The moving rod of a gas strut carries a piston at its inner end and a plastic ball socket at its outer end. From the shoulder that the piston stack seats on, the stack of three pieces with 5 mm holes extends 9.5 mm inward, with at most 2.5 mm of room beyond it; outward, the socket seats on a second shoulder at 167.7 mm, in a recess that narrows to 8.5 mm, with an M6 × 1 hole threaded 7.5 mm deep. Between them the rod runs in an 8.00 mm bronze bore and a rubber lip of 7.1 mm, both slid on from the outer end. It takes 700 N of push, reckoned for safety with the balls 356.5 mm apart, 700 N on the piston stop and 250 N of pull, outdoors with road salt, for 30,000 openings; 200,000 a year.

The bronze bore sets the running diameter: 7.96 mm, for 0.04 mm of play. Taken as a pinned column 356.5 mm long, a steel rod of that size buckles at about 3.2 kN, well above 700 N.

C45 takes a hard skin. Only the running length is hardened, then ground, polished, oxidised black and oiled. The ends stay soft, because one is threaded and the other riveted. Oiled oxide is a modest rust guard, so the salt test matters.

A 4.9 mm spigot carries the stack. Its end is riveted to a head 7.5 mm across and 2.1 mm high, which needs no nut and cannot work loose as one can. On the stop the spigot sees at most 700 / 18.9 = 37 MPa.

At the outer shoulder a taper of 0.25 mm over 0.7 mm spares the rubber lip as it slides on. The M6 stud is 6.5 mm long, with a 4.6 mm relief next to the shoulder, so the socket seats before the thread runs out.

The model, in FreeCAD:

```python
"""Piston rod. As riveted over the piston stack; the origin is on the inner shoulder."""

from math import sqrt
import FreeCAD as App
import Part
from FreeCAD import Vector

LENGTH = 325  # between the feet of the sockets
TUBE_D, TUBE_L = 18, 177
WALL = 1
BEAD_R = 1.2
BEAD_DEPTH = 1
THREAD = 6
STUD_L = 6.5
STUD_CHAMFER = 0.7
RELIEF_D, RELIEF_L = 4.6, 1  # between the outer shoulder and the thread
COLLAR_L = 1.5
FLANGE_L = 2.5  # to the weld, which lies flush under the paint
ROD_D, ROD_PLAY = 8, 0.04
LEAD_IN, LEAD_L = 0.25, 0.7  # spares the seal's lip
STACK_HOLE, STACK_PLAY = 5, 0.1  # the spigot that carries piston and washers
RIVET_D, RIVET_H, RIVET_R = 7.5, 2.1, 1.5
WASHER_T = 1.5
WASHER_D = 15.4  # the two that meet the bead; smaller than the piston, so that no sheared edge rubs the bore
NOTCHED_T = 2
PISTON_L = 6
GUIDE_L = 12
SEAL_ROOM = 0.5  # between the seal's lips and the retainer
SEAL_L = 5
RECESS_L = 0.5
TUBE_AT = COLLAR_L + FLANGE_L
GUIDE_AT = TUBE_AT + TUBE_L - WALL - GUIDE_L
RETAINER_AT = GUIDE_AT - SEAL_L - SEAL_ROOM - WASHER_T
BEAD_CENTRE = TUBE_D / 2 - BEAD_DEPTH + BEAD_R
BEAD_SEAT = round(sqrt((BEAD_R + WALL) ** 2 - (BEAD_CENTRE - WASHER_D / 2) ** 2), 1)  # where a rim meets a bead
BEAD_AT = RETAINER_AT - BEAD_SEAT
ROD_AT = BEAD_AT - BEAD_SEAT
ROD_L = LENGTH + RECESS_L - ROD_AT
STACK_L = NOTCHED_T + PISTON_L + WASHER_T

r = (ROD_D - ROD_PLAY) / 2
rod = Part.makeCylinder(r, ROD_L - LEAD_L)
lead = Part.makeCone(r, r - LEAD_IN, LEAD_L, Vector(0, 0, ROD_L - LEAD_L))
relief = Part.makeCylinder(RELIEF_D / 2, RELIEF_L, Vector(0, 0, ROD_L))
thread = Part.makeCylinder(THREAD / 2, STUD_L - RELIEF_L - STUD_CHAMFER, Vector(0, 0, ROD_L + RELIEF_L))
tip = Part.makeCone(THREAD / 2, THREAD / 2 - STUD_CHAMFER, STUD_CHAMFER, Vector(0, 0, ROD_L + STUD_L - STUD_CHAMFER))
spigot = Part.makeCylinder((STACK_HOLE - STACK_PLAY) / 2, STACK_L, Vector(0, 0, -STACK_L))
rivet = Part.makeCylinder(RIVET_D / 2, RIVET_H, Vector(0, 0, -STACK_L - RIVET_H))
rivet = rivet.makeFillet(RIVET_R, [e for e in rivet.Edges if e.BoundBox.ZMax < -STACK_L - RIVET_H / 2])
rod = rod.multiFuse([lead, relief, thread, tip, spigot, rivet]).removeSplitter()

result = rod
Part.show(result)
```
